Needed: a cover for the satellite and GPS antenna on top of an ocean float. It goes down to 2000 m on every dive and must let radio through when it is back at the surface.

- It closes over a metal ground plate 69.9 mm across and 4 mm thick, whose underside is the datum and ends flush with the cover.
- On the plate lies the antenna element, 55.8 mm across and 8 mm thick, on the same axis.
- Sea pressure is 202 bar from all sides.
- Other equipment stands 45 mm from the axis.
- It stays on for life.
- Ropes and hands will catch it, so it has no sharp edges.
- 720 a year.

Metal would blind the antenna, so the cover is plastic: ABS, which glues and paints well. Pressure decides the inside. A free 4 mm roof over a 56 mm pocket would see about 0.75 x 20.2 x (28/4)² = 740 MPa at depth and break at once. So the pockets leave no room above the parts: 70 mm across and 4 mm deep for the plate, then 56 mm across down to 12 mm for the element. The roof lies on the element and is merely squeezed.

Outside it is a disc 86 mm across and 16 mm high, with both edges rounded to 7 mm for ropes and hands. Below, that leaves a 1 mm flat rim round the plate. Beside the element the wall is 15 mm thick, which would sink in a moulding, and 720 a year don't call for a mould. I turn it from bar: first the pockets and the lower round, then the top.

CAD program (CadQuery, mm):

```python
"""Radome."""

import cadquery as cq

RADOME_D = 86
RADOME_T = 16
RADOME_R = 7
GROUND_D = 70
GROUND_T = 4
ELEMENT_D, ELEMENT_T = 56, 8

result = (
    cq.Workplane("XY")
    .circle(RADOME_D / 2)
    .extrude(RADOME_T)
    .faces("<Z or >Z")
    .edges()
    .fillet(RADOME_R)
    .faces("<Z")
    .workplane()
    .hole(GROUND_D, GROUND_T)
    .faces("<Z")
    .workplane()
    .hole(ELEMENT_D, GROUND_T + ELEMENT_T)
)
```
